A vibrator shakes a long aluminium plate with 1 kN at 50 Hz, and its four M8 screws need something solid to pull on. They come down through a 12 mm frame plate and, under it, the 10 mm flanges of an open trough. Measured from the trough's middle, the screws are 46 mm to each side and 28 mm either way along it. The side walls' inner faces are at 63.5 mm; the flanges reach 25 mm inward from them, and below them are 22 mm of height. The corner between wall and flange has a 1 mm radius, which the bar's edge must clear. Each wall has six holes for M6 screws, 40 mm apart and 7 mm below the flange. One piece goes under each flange, 240 a year. Wet concrete can fall into the trough.

Threads in a 10 mm flange would be short for M8 under constant shaking. A bar below gives them more depth and clamps the flange and the frame plate between itself and the vibrator's foot.

The bar is 25 mm wide, like the flange, and 16 mm high. That gives two diameters of M8 thread in aluminium and leaves 6 mm above the trough's floor. It is 240 mm long, so the six M6 screws, spread over 200 mm, pass the shaking into the wall as well as the flange. Their threads are 13 mm deep from the side, 7 mm below the top face.

Of the vertical 1 kN, each M8 screw takes 250 N, which is little for this thread. 6061-T6 is close to the plate's metal, so the bar itself causes no contact corrosion in wet cement. But wet cement eats bare aluminium, so the bar's underside, inner side and ends are painted before it is fitted, with epoxy, which withstands alkali. The threads are masked, and so are the two faces that the screws clamp against flange and wall: paint there would creep and slacken the screws. Flat bar of this section with 1.5 mm rounded edges is sold as stock, so the part is shaped only by sawing, drilling and tapping.

CAD program (OpenSCAD, mm):

```openscad
// Vibrator cleat for the trough's +x side; turned half round, it serves the other.
//
// x = 0 is the trough's middle, y runs along the trough, and z = 0 lies 200 above the flanges' top.
// Underside, inner side and ends are painted with epoxy; the threads and the two clamped faces stay bare.

$fn = 96;

PLATE_RIB = 435;
PLATE_HEEL = 572;
PLATE_TOP = -200;
PLATE_WALL = 5;
FLANGE_W = 25;
FLANGE_T = 10;
TROUGH_HALF = (PLATE_HEEL - PLATE_RIB) / 2 - PLATE_WALL;
FRAME_WINDOW = [120, 365];
VIBRATOR_FEET = [92, 56];
CLEAT_T = 16;
CLEAT_R = 1.5;
CLEAT_SCREWS = [for (y = [-100 : 40 : 100]) [y, PLATE_TOP - 17]];
SCREW_DEPTH = 13;
BOTH = [-1, 1];
eps = 0.01;

module rounded_rectangle(w, h, r) {
    offset(r = r)
        square([w - 2 * r, h - 2 * r], center = true);
}

module bar() {
    translate([TROUGH_HALF - FLANGE_W / 2, 0, PLATE_TOP - FLANGE_T - CLEAT_T / 2])
        rotate([90, 0, 0])
            linear_extrude(height = 2 * FRAME_WINDOW[0], center = true)
                rounded_rectangle(FLANGE_W, CLEAT_T, CLEAT_R);
}

module screw_holes() {
    for (p = CLEAT_SCREWS)
        translate([TROUGH_HALF - SCREW_DEPTH, p[0], p[1]])
            rotate([0, 90, 0])
                cylinder(d = 6, h = SCREW_DEPTH + eps);
}

module vibrator_holes() {
    for (j = BOTH)
        translate([VIBRATOR_FEET[0] / 2, j * VIBRATOR_FEET[1] / 2, PLATE_TOP - FLANGE_T - CLEAT_T - eps])
            cylinder(d = 8, h = CLEAT_T + 2 * eps);
}

difference() {
    bar();
    screw_holes();
    vibrator_holes();
}
```
